Where the lead of an RC servo leaves the case, something has to close the opening, hold the lead and protect it from sharp bending.

- Opening: 6.0 wide × 3.7 mm high, in an end wall 1.0 mm thick. A seam crosses it 1.1 mm above its centre, and the two case parts' faces can be 0.15 mm out of line.
- The case parts close on it from above and below.
- Lead: a flat ribbon of three cores, each 1.2 mm across, 3.6 × 1.2 mm in all, lying across the width.
- A pull on the lead must not reach the soldered joints.
- Dust, shaking, repeated bending by hand.
- The outside part has to fold when the servo is pushed through its mounting window.
- 200,000 pieces a year.

The closing case can do the gripping, so this is a soft EPDM moulding made slightly too big for its place.

The neck is 6.2 × 4.1 mm for a 6.0 × 3.7 mm opening, and its slot is 3.4 × 1.0 mm for a 3.6 × 1.2 mm ribbon. In height, 3.1 mm of rubber is squeezed into 2.5 mm, about a fifth, and that clamps the lead.

Flanges of 7.8 × 5.0 × 1.0 mm inside and outside keep the boot in the wall and cover the opening's edges. The groove between them is 1.2 mm wide, so the offset between the case parts fits in it.

Outside, a nose 5.5 mm long tapers from 6.8 × 4.2 to 5.3 × 3.4 mm. It grows softer toward its tip and spreads the lead's bend. The mould parts along the ribbon's plane, and a blade on a slide forms the slot.

CAD program (FreeCAD, mm):

```python
"""Boot. Along X from the outside of the case wall, which lies in the groove between its two flanges."""

import math

import FreeCAD as App
import Part
from FreeCAD import Vector

EDGE_R = 0.3
END_WALL = 1.0
FLANGE_W, FLANGE_H, FLANGE_T, BOOT_R = 7.8, 5.0, 1.0, 0.8
NOSE_L, NOSE_ROOT, NOSE_TIP = 5.5, (6.8, 4.2), (5.3, 3.4)
BOOT_NECK, BOOT_SLOT = (6.2, 4.1), (3.4, 1.0)  # squeezed between notch and ribbon, the boot grips the lead


def rounded_rectangle(x, width, height, r):
    """Wire across X, centred on the axis."""
    y, z = width / 2, height / 2
    k = r * (1 - math.sqrt(0.5))
    corners = [
        ((y - r, -z), (y - k, -z + k), (y, -z + r)),
        ((y, z - r), (y - k, z - k), (y - r, z)),
        ((-y + r, z), (-y + k, z - k), (-y, z - r)),
        ((-y, -z + r), (-y + k, -z + k), (-y + r, -z)),
    ]
    corners = [[Vector(x, *p) for p in corner] for corner in corners]
    edges = []
    for i, corner in enumerate(corners):
        edges.append(Part.LineSegment(corners[i - 1][2], corner[0]).toShape())
        edges.append(Part.Arc(*corner).toShape())
    return Part.Wire(edges)


groove = END_WALL + 0.2
flanges = [
    Part.Face(rounded_rectangle(x, FLANGE_W, FLANGE_H, BOOT_R)).extrude(Vector(FLANGE_T, 0, 0))
    for x in (0, -groove - FLANGE_T)
]
neck = Part.makeBox(groove, *BOOT_NECK, Vector(-groove, -BOOT_NECK[0] / 2, -BOOT_NECK[1] / 2))

tip = FLANGE_T + NOSE_L
nose = Part.makeLoft(
    [rounded_rectangle(x, *size, BOOT_R) for x, size in ((FLANGE_T, NOSE_ROOT), (tip, NOSE_TIP))],
    True,
)
nose = nose.makeFillet(EDGE_R, [e for e in nose.Edges if e.CenterOfMass.x > tip - 0.01])
boot = flanges[0].multiFuse([neck, flanges[1], nose])

y, r = (BOOT_SLOT[0] - BOOT_SLOT[1]) / 2, BOOT_SLOT[1] / 2
slot = Part.Wire([
    Part.LineSegment(Vector(-tip, -y, -r), Vector(-tip, y, -r)).toShape(),
    Part.Arc(Vector(-tip, y, -r), Vector(-tip, y + r, 0), Vector(-tip, y, r)).toShape(),
    Part.LineSegment(Vector(-tip, y, r), Vector(-tip, -y, r)).toShape(),
    Part.Arc(Vector(-tip, -y, r), Vector(-tip, -y - r, 0), Vector(-tip, -y, -r)).toShape(),
])
boot = boot.cut(Part.Face(slot).extrude(Vector(2 * tip, 0, 0)))

result = boot
Part.show(result)
```
